The encoder at the rear of our servo motor needs a closed, IP55 cover. Measure from the bracket's joint face, rearward.

The bracket offers a 52.97 mm spigot, 2.5 long, with a 1 mm O-ring at its root, and M3 threads right through its 4.5 mm thickness at (16, 25.75) and its quarter turns, with 1 mm of room behind them for the screws' tips. Inside stand the bracket's 51 mm deck up to 5.5 mm, a 50 mm ring from there to 8 mm, a 48 mm board from 17.5 to 19.1 mm, and on the axis a screw head that turns at up to 4500 rpm and ends at 26.5 mm.

The encoder cable leaves on -x with its axis at 5.5 mm. Its rubber bush is already in place when the cover goes on; the part to be squeezed is 8.3 wide and 10 long from the joint.

Stay inside 60 x 60 mm and 45 mm of length. A key for M5 screws must pass along (±24.75, ±24.75). The housing may reach 106 °C. Yearly need: 20,000.

A deep cup with one open end draws straight from a die, so it is die-cast in A380 with 1° of draft outside and 2° inside. Only the mouth is turned: a 53 H8 bore for the spigot, and a step 0.8 mm deep that squeezes the O-ring.

The cover is 33 mm long with a 2.5 mm end wall. That leaves 4 mm behind the turning screw head. The corner channels continue along it for the M5 key.

Four recesses, 6 mm deep, put the screw seats 27 mm from the joint, so M3 x 32 screws use the full 4.5 mm of thread. The inner wall bulges round each recess to keep metal there. Cored holes lighten the ribs.

The cable notch is 7.8 x 9.5 mm and open at the mouth. The cover slides over the fitted bush and squeezes it by 0.5 mm each way.

CAD program (CadQuery, mm):

```python
"""Encoder cover."""

from math import radians, sqrt, tan
import cadquery as cq

SIDE = 60
HALF = SIDE / 2
COVER_AT = 91.5
END_AT = 124.5
COVER_L = END_AT - COVER_AT
BOLT_CIRCLE = 70
BOLT_XY = BOLT_CIRCLE / 2 / sqrt(2)
CHANNEL_R, LIP_R = 4.5, 2  # corner channels, which clear an M5 socket head
SEAM = 0.3  # cast chamfer at each joint
PORT = (16, 25.75)  # a screw's way through the ribs beside the channels
RECESS_CORNER, RECESS_R, RECESS_DEPTH = (11.3, 21.7), 4, 6
COVER_EDGE_R = 0.8
STOCK = 0.4  # machining stock on the die castings
SKIN_DRAFT, CORE_DRAFT, PIN_DRAFT = 1, 2, 3
CAST_R = 0.8
SPIGOT_L = 3
STATOR_D = 53
GLAND_DEPTH = 0.8
GLAND_L = 1.3
M3_CLEAR = 3.4
RIB_CORE_D = 4.2  # cored holes that lighten the ribs
COVER_END_T, COVER_CORE_DEPTH, COVER_BULGE_R, COVER_BULGE_T = 2.5, 12, 6.5, 2
SIGNAL_NOTCH_W, SIGNAL_NOTCH_L = 7.8, 9.5


def slope(angle):
    return tan(radians(angle))


def pinwheel(x, y):
    """A point and its three copies at quarter turns."""
    return [(x, y), (-y, x), (-x, -y), (y, -x)]


COVER_SCREWS = pinwheel(*PORT)
TIE_BOLTS = pinwheel(-PORT[0], PORT[1])


def outline(corners, z):
    """A polygon at height z; a corner's third number is its radius."""
    wire = cq.Wire.makePolygon([cq.Vector(x, y, z) for x, y, _ in corners], close=True)
    for x, y, radius in corners:
        corner = cq.Vector(x, y, z)
        vertex = min(wire.Vertices(), key=lambda v: (v.Center() - corner).Length)
        wire = wire.fillet2D(radius, [vertex])
    return wire


def half_section(corners):
    """A polygon of (radius, z), to be revolved about Z."""
    return cq.Workplane("XZ").polyline(corners).close()


def body_corners(inset=0):
    """The housing's section: a square with a channel along each corner."""
    flat, wall = HALF - inset, BOLT_XY - CHANNEL_R - inset
    corner = [(flat, wall, LIP_R - inset), (wall, wall, CHANNEL_R + inset), (wall, flat, LIP_R - inset)]
    return [(*pinwheel(x, y)[k], r) for k in range(4) for x, y, r in corner]


def body_sections(*levels):
    """The housing's section at each (z, inset), to be lofted."""
    return [outline(body_corners(inset), z) for z, inset in levels]


def circles(places, z, d):
    return cq.Workplane("XY", origin=(0, 0, z)).pushPoints(places).circle(d / 2)


SWING_R = 43  # beyond the cover's corners


def gland(bore, z, inward):
    """The step at a bore's mouth that holds an O-ring, from the face inward."""
    r = bore / 2
    return [(r + GLAND_DEPTH + SEAM, z), (r + GLAND_DEPTH, z + inward * SEAM), (r + GLAND_DEPTH, z + inward * GLAND_L),
            (r + SEAM, z + inward * GLAND_L), (r, z + inward * (GLAND_L + SEAM))]


COVER_ROOM_R = STATOR_D / 2 - STOCK
COVER_MOUTH = [*gland(STATOR_D, 0, 1), (STATOR_D / 2, SPIGOT_L), (STATOR_D / 2 - 1, SPIGOT_L + 1)]
RECESS_Z = COVER_L - RECESS_DEPTH


def cover_room():
    """The room for the encoder; its wall bulges round the screws' recesses."""
    floor = COVER_L - COVER_END_T
    room = (
        half_section([(0, -STOCK), (COVER_ROOM_R, -STOCK), (COVER_ROOM_R - floor * slope(CORE_DRAFT), floor), (0, floor)])
        .revolve(360, (0, 0, 0), (0, 1, 0))
        .faces(">Z").edges().fillet(2 * CAST_R)
    )
    bulges = circles(pinwheel(*[c + RECESS_R for c in RECESS_CORNER]), floor, 2 * COVER_BULGE_R)
    return room.cut(bulges.extrude(RECESS_Z - COVER_BULGE_T - floor, taper=PIN_DRAFT))


def cover_casting():
    """Parts at the mouth."""
    sections = body_sections((-STOCK, SEAM + STOCK), (SEAM, 0), (COVER_L, (COVER_L - SEAM) * slope(SKIN_DRAFT)))
    casting = (
        cq.Workplane(obj=cq.Solid.makeLoft(sections, True))
        .faces(">Z").edges().fillet(COVER_EDGE_R)
        .cut(cover_room())
    )
    recess = cq.Sketch().rect(HALF / 2, HALF / 2).vertices().fillet(RECESS_R).reset()
    recesses = (
        cq.Workplane("XY", origin=(0, 0, RECESS_Z))
        .pushPoints(pinwheel(*[c + HALF / 4 for c in RECESS_CORNER]))
        .placeSketch(recess)
        .extrude(RECESS_DEPTH, taper=-CORE_DRAFT)
    )
    cores = circles(COVER_SCREWS + TIE_BOLTS, -STOCK, RIB_CORE_D).extrude(COVER_CORE_DEPTH, taper=SKIN_DRAFT)
    return casting.cut(recesses).cut(cores)


mouth = (
    half_section([(0, -1), (SWING_R, -1), (SWING_R, 0), *COVER_MOUTH, (0, COVER_MOUTH[-1][1])])
    .revolve(360, (0, 0, 0), (0, 1, 0))
)
signal_notch = (
    cq.Workplane("XY", origin=(-HALF, 0, 0))
    .box(HALF / 2, SIGNAL_NOTCH_W, SIGNAL_NOTCH_L, centered=(True, True, False))
)
cover = (
    cover_casting()
    .cut(mouth)
    .cut(circles(COVER_SCREWS, -1, M3_CLEAR).extrude(COVER_L + 2))
    .cut(signal_notch)
)

result = cover
```
